One of the two journals on which a robot's tool head tilts. A motor's plug has to pass through this one. Positions are measured along the tilt axis from the head's middle.

- Head: seat at 80, pilot bore 76 x 4, eight M12 threads (12 mm deep) and a 10 mm dowel (standing 8.5 mm out of the seat) at nine equal places on a 58 mm circle. The screws are tightened to 65 kN.
- Taper roller bearing, 80 mm bore, from 98 to 118. Behind it lie a sealing ring and a shim, 0.5 mm each, which this part clamps against the bearing.
- A lip seal for an 80 mm shaft, from 87 to 94, pushed over from the head's side.
- Plug: 28 mm across, on the axis, reaching out to 143; it is gripped by hand at its end.
- Load: 3.4 kN across and 1.5 kN along the axis.
- 400 a year; grease and carton dust.

Everything here is round about one axis, so the trunnion is turned from bar, and its seats are ground for bearing and seal.

The 36 mm bore leaves 4 mm round the plug, which stands 15 mm out of the outer face at 128. With screws in all eight threads, fingers can't grip it there: the heads stand 12 mm high in a ring round it, 6 mm away, so only 3 mm of the plug is free. So the two places beside the dowel's and the two opposite it have no screw holes, and the head's threads there stay empty. That opens gaps of 32 mm or more for finger and thumb, and the four screws left hold 4 x 65 kN x 0.1 = 26 kN by friction, against 3.4 kN across. Between this bore and the 80 mm journal, the 13.5 mm screw holes have about 4 mm of metal on each side.

At 65 kN, each M12 head presses on a ring of 18 over 13.5 mm with about 585 MPa. Mild steel would yield under that, hence quenched and tempered 42CrMo4. At some 30 HRC it is too soft for a seal's lip with dust about, so the journal is also induction hardened to 55 HRC from 89 to 96, before it is ground. The hard layer is 1 mm deep, which leaves some 3 mm of tough metal over the screw holes.

A collar of 94 mm starts at 119 and clamps shim, ring and bearing. No grinding wheel leaves a sharp corner between it and the journal, and a fillet there would hold the shim off. So the journal ends in a relief groove 2 mm wide and 0.3 mm deep, from 117 to 119. A spigot of 76 mm centres the part in the head. Behind it the journal begins with a 25° cone, so that the seal's lip slides up without being cut. The dowel's hole is reamed 9 deep.

The part in CadQuery (millimetres):

```python
"""Cable trunnion. z runs outward along the tilt axis, from the head's middle."""

import math
import cadquery as cq

SLIP = 0.04  # clearance on diameter; this trunnion's spigot and journal are half of SLIP under their bores
CLEAR = {12: 13.5}
DRILL_POINT = 140
TILT_BEARING = (80, 110, 20)  # 32916
TILT_BEARING_Y = 98
EAR_OUT = 84
TRUNNION_BORE, TRUNNION_BOLT_CIRCLE, TRUNNION_PILOT_D, TRUNNION_PILOT, TRUNNION_FLANGE = 36, 58, 76, 4, (94, 10)
SHIM, GREASE_RING_T = (80.1, 100, 0.5), 0.5  # the shim is picked to preload the tilt bearings
TRUNNION_RELIEF = (2, 0.3)  # width and depth of the groove where the journal's grinding wheel runs out


def polar(r, angle):
    return r * math.cos(math.radians(angle)), r * math.sin(math.radians(angle))


def point_length(d, angle=DRILL_POINT):
    return d / 2 / math.tan(math.radians(angle / 2))


TRUNNION_BOLTS = [polar(TRUNNION_BOLT_CIRCLE / 2, 360 * k / 9) for k in range(1, 9)]  # the ninth place takes the dowel
CABLE_TRUNNION_BOLTS = TRUNNION_BOLTS[1:3] + TRUNNION_BOLTS[5:7]  # the places beside and opposite the dowel's are left to finger and thumb
TRUNNION_DOWEL, TRUNNION_DOWEL_D = (TRUNNION_BOLT_CIRCLE / 2, 0), 10
TRUNNION_D, TRUNNION_FOOT, TRUNNION_NECK = TILT_BEARING[0] - SLIP / 2, EAR_OUT - TRUNNION_PILOT, TILT_BEARING_Y + TILT_BEARING[2]
TRUNNION_SPIGOT = (TRUNNION_PILOT_D - SLIP / 2, EAR_OUT + 0.5)
TRUNNION_COLLAR = TRUNNION_NECK + GREASE_RING_T + SHIM[2]  # where the cable trunnion's collar starts
TRUNNION_TOP = TRUNNION_NECK + TRUNNION_FLANGE[1]
EDGE = 0.5
SEAL_CONE_ANGLE = 25
TRUNNION_CONE = (TILT_BEARING[0] - TRUNNION_PILOT_D) / 2

spigot_r, journal_r = TRUNNION_SPIGOT[0] / 2, TRUNNION_D / 2
relief_r = journal_r - TRUNNION_RELIEF[1]
flange_r, bore_r = TRUNNION_FLANGE[0] / 2, TRUNNION_BORE / 2

# The journal is induction hardened to 55 HRC, 1 mm deep, from z = 89 to 96, and then ground
body = (
    cq.Workplane("XZ")
    .polyline([
        (bore_r + EDGE, TRUNNION_FOOT),
        (spigot_r - EDGE, TRUNNION_FOOT),
        (spigot_r, TRUNNION_FOOT + EDGE),
        (spigot_r, TRUNNION_SPIGOT[1]),
        (journal_r, TRUNNION_SPIGOT[1] + TRUNNION_CONE / math.tan(math.radians(SEAL_CONE_ANGLE))),
        (journal_r, TRUNNION_COLLAR - TRUNNION_RELIEF[0]),
        (relief_r, TRUNNION_COLLAR - TRUNNION_RELIEF[0]),
        (relief_r, TRUNNION_COLLAR),
        (flange_r - EDGE, TRUNNION_COLLAR),
        (flange_r, TRUNNION_COLLAR + EDGE),
        (flange_r, TRUNNION_TOP - EDGE),
        (flange_r - EDGE, TRUNNION_TOP),
        (bore_r + EDGE, TRUNNION_TOP),
        (bore_r, TRUNNION_TOP - EDGE),
        (bore_r, TRUNNION_FOOT + EDGE),
    ])
    .close()
    .revolve(360, (0, 0), (0, 1))
)

bolt_holes = (
    cq.Workplane("XY", origin=(0, 0, TRUNNION_FOOT))
    .pushPoints(CABLE_TRUNNION_BOLTS)
    .circle(CLEAR[12] / 2)
    .extrude(TRUNNION_TOP - TRUNNION_FOOT)
)

# The dowel's hole is reamed 9 deep; the drill before it goes 1 deeper
drill_d, drill_depth = TRUNNION_DOWEL_D - 0.15, 9 + 1
dowel_hole = (
    cq.Workplane("XZ")
    .polyline([
        (0, 0),
        (TRUNNION_DOWEL_D / 2, 0),
        (TRUNNION_DOWEL_D / 2, drill_depth),
        (0, drill_depth + point_length(drill_d)),
    ])
    .close()
    .revolve(360, (0, 0), (0, 1))
    .translate((*TRUNNION_DOWEL, TRUNNION_FOOT))
)

result = body.cut(bolt_holes).cut(dowel_hole)
```
